Upper half of a slide-on battery for a small quadcopter; 200,000 a year. Datum: battery centre when home, heights from the underside of the aircraft's belly, nose toward −y.

The belly is 0.9 thick. Four slots at x = ±9.7 to ±11.05 run from y = −9.2 to −2.55 and from 1.8 to 9.25. Their rear ends widen inward to x = ±8.6, over 3.3 in front and 4.1 behind. The battery enters there and slides 3.5 forward. A sprung nose, 4 wide, hangs 0.8 below the belly with its crest at y = 4.1 to 4.4; its front flank is 60°.

Three sprung contacts at 2.2 pitch, y = 10, push down with 2 N in all. They meet terminals 0.9 high on a 19.6 x 5 x 0.8 board. The pouch cell is 19.4 x 23.3 x 6.5. A lower half closes the case at −7.1. It must not fit backwards, and children will drop it.

Cell and board need about 20 x 25 mm inside, so with 1.05 walls the case is 22 x 27. It is ABS, injection moulded, which also welds to the lower half.

Four hooks stand on the top and turn inward over the belly. The rear pair is 3.8 long and can't pass the 3.3 front openings, so a reversed case stays off. The lips have a ramp that draws the case up. They clear the belly by 0.05, and two runners below it leave another 0.05, so the battery hardly rattles. Each hook lies over a window in the top, through which the mould forms its lip.

Two more windows take the sprung nose, one where the battery enters and one at home, with a 1.5 mm bar between them to click over. A shallow track leads the contacts to their terminals, so they don't catch on an edge. A rib inside locates the board.

Left open, all six windows would lead straight to the pouch cell, which lies against the top. A child's pin or pencil could pierce it and set it alight. So a 0.25 polycarbonate film, 19.5 x 18, is glued inside the top from the rib forward, before the cell goes in, and covers all six. Under a flat top, film and glue would take 0.3 of the cell's room to swell, so they lie in a recess of that depth. The top is 0.75 thick there, or 0.6 where the contacts' track overlaps the recess by 1 mm, and the sprung nose clears the film by 0.2.

The part in FreeCAD (millimetres):

```python
"""Battery case. The belly's underside is at z = 10.8, so z = 0 lies 10.8 below the brief's datum."""

import FreeCAD as App
import Part
from FreeCAD import Vector
from math import cos, radians, sin, tan

WALL = 0.9
BELLY = 10.8
FLOOR = BELLY + WALL
LATCH_Y, LATCH, LATCH_CREST, LATCH_NOSE_W = 4.1, 0.6, 0.3, 4
LATCH_FLANK, LATCH_LEAD, LATCH_PRELOAD = 60, 35, 0.08  # lets go at about 6 N, which is 70 g on the cassette
PACK_W = 22
PACK_L = 27
PACK_SEAM = 3.7
PACK_TOP = 10.6
PACK_CORNER = 1.0
PACK_WALL = 1.05
HOOKS = [(-7.7, 3.0), (3.7, 3.8)]  # place and length; the rear ones don't pass the front windows, so the cassette goes on one way only
HOOK_X = 9.85
HOOK_LIP = 1.1
PACK_TRAVEL = 3.5
RUNNER_X, RUNNER_Y, HOOK_PLAY = (6.4, 7.6), (-12, 8.5), 0.05  # two runners bear on the belly, so that the cassette neither tips nor rises
LATCH_BAR = 1.5  # the latch's nose clicks over it
CONTACT_Y = 10.0
PAD_WINDOW, PAD_Z, TERMINAL = (6.6, 2.8), PACK_TOP - PACK_WALL, (1.6, 2.2, 0.9)
GUARD_BOARD = (19.6, 5.0, 0.8)
GUARD_Y = 9.85
FILM, FILM_PLAY, FILM_GLUE = (19.5, 18, 0.25), 0.1, 0.05  # polycarbonate, glued in under the hooks' and the latch's windows, so that nothing pierces the cell
DRAFT = 1.0


def lean(z0, z1, draft):
    return abs(z1 - z0) * tan(radians(draft))


def outline(x0, x1, y0, y1, z, r=0):
    """A rectangle at height z, with corners of radius r."""
    if not r:
        points = [Vector(x0, y0, z), Vector(x1, y0, z), Vector(x1, y1, z), Vector(x0, y1, z)]
        return Part.makePolygon(points + points[:1])
    corners = []
    for x, y, start in (
        (x1 - r, y0 + r, -90),
        (x1 - r, y1 - r, 0),
        (x0 + r, y1 - r, 90),
        (x0 + r, y0 + r, 180),
    ):
        angles = [radians(start + turn) for turn in (0, 45, 90)]
        corners.append([Vector(x + r * cos(a), y + r * sin(a), z) for a in angles])
    edges = []
    for last, corner in zip(corners[-1:] + corners[:-1], corners):
        edges.append(Part.LineSegment(last[2], corner[0]).toShape())
        edges.append(Part.Arc(*corner).toShape())
    return Part.Wire(edges)


def block(xs, ys, z0, z1, draft=0, corner=0):
    """A box between two x and two y; a single number stands for plus and minus. Draft narrows it toward z1."""
    (x0, x1), (y0, y1) = (sorted(s) if isinstance(s, tuple) else (-s, s) for s in (xs, ys))
    if not draft:
        return Part.makeBox(x1 - x0, y1 - y0, z1 - z0, Vector(x0, y0, z0))
    by = lean(z0, z1, draft)
    first = outline(x0, x1, y0, y1, z0, corner)
    last = outline(x0 + by, x1 - by, y0 + by, y1 - by, z1, max(corner - by, 0.1) if corner else 0)
    return Part.makeLoft([first, last], True, True)


def across(points, x0, x1):
    """A profile of (y, z) points, from x0 to x1."""
    section = Part.makePolygon([Vector(x0, y, z) for y, z in points + points[:1]])
    return Part.Face(section).extrude(Vector(x1 - x0, 0, 0))


def latch_nose(z):
    """The front and the back of the latch's nose at height z."""
    rise = z - (PACK_TOP - LATCH)
    return LATCH_Y - rise / tan(radians(LATCH_FLANK)), LATCH_Y + LATCH_CREST + rise / tan(radians(LATCH_LEAD))


def pack_half(rim, face, floor):
    """One half of the cassette, from the seam to its closed face."""
    outside = block(PACK_W / 2, PACK_L / 2, rim, face, draft=DRAFT / 2, corner=PACK_CORNER)
    inside = block(PACK_W / 2 - PACK_WALL, PACK_L / 2 - PACK_WALL, rim, floor, draft=DRAFT / 2, corner=0.3)
    return outside.cut(inside)


def pack_windows():
    """One for the contacts, and two for the latch's nose: where the cassette goes on, and at home.."""
    contact_ys = (CONTACT_Y - PAD_WINDOW[1] / 2, CONTACT_Y + PAD_WINDOW[1] / 2)
    windows = [block(PAD_WINDOW[0] / 2, contact_ys, PAD_Z, PACK_TOP, draft=-30)]
    front, back = latch_nose(PACK_TOP)
    home = latch_nose(PACK_TOP - LATCH_PRELOAD)[0]
    for ys in (front - PACK_TRAVEL - 0.3, home - LATCH_BAR), (home, back + 0.3):
        windows.append(block(LATCH_NOSE_W / 2 + 0.3, ys, PACK_TOP, PAD_Z, DRAFT))
    return windows


def make_battery_case():
    low = FLOOR + HOOK_PLAY
    top = low + PACK_WALL
    case = pack_half(PACK_SEAM, PACK_TOP, PAD_Z)
    for side in (-1, 1):  # hooks, each over a window for the mould
        for y, length in HOOKS:
            front, back = y - length / 2, y + length / 2
            lip = [(front, low + 0.25), (front + 0.8, low), (back, low), (back, top), (front, top)]  # its ramp draws the cassette up
            case = case.fuse(block((side * HOOK_X, side * (HOOK_X + PACK_WALL)), (front, back), PAD_Z, top))
            case = case.fuse(across(lip, *sorted((side * (HOOK_X - HOOK_LIP), side * HOOK_X))))
            case = case.cut(block((side * (HOOK_X - HOOK_LIP), side * HOOK_X), (front, back), PAD_Z, PACK_TOP))
        case = case.fuse(block(tuple(side * x for x in RUNNER_X), RUNNER_Y, PACK_TOP, BELLY - HOOK_PLAY, draft=45))
    case = case.removeSplitter()
    for window in pack_windows():
        case = case.cut(window)
    case = case.cut(block(PAD_WINDOW[0] / 2, (CONTACT_Y - PACK_TRAVEL - 1, CONTACT_Y), PAD_Z + TERMINAL[2], PACK_TOP))  # the leaves' track, level with the terminals
    edge = GUARD_Y - GUARD_BOARD[1] / 2 - 0.1
    case = case.fuse(block(6, (edge - 0.7, edge), PAD_Z - 0.4, PAD_Z))  # locates the protection board
    case = case.removeSplitter()
    case = case.cut(block(FILM[0] / 2 + FILM_PLAY, (edge - 0.7 - FILM[1] - 2 * FILM_PLAY, edge - 0.7), PAD_Z, PAD_Z + FILM[2] + FILM_GLUE))  # the film's recess, so that the cell lies no lower
    return case.removeSplitter()


result = make_battery_case()
Part.show(result)
```
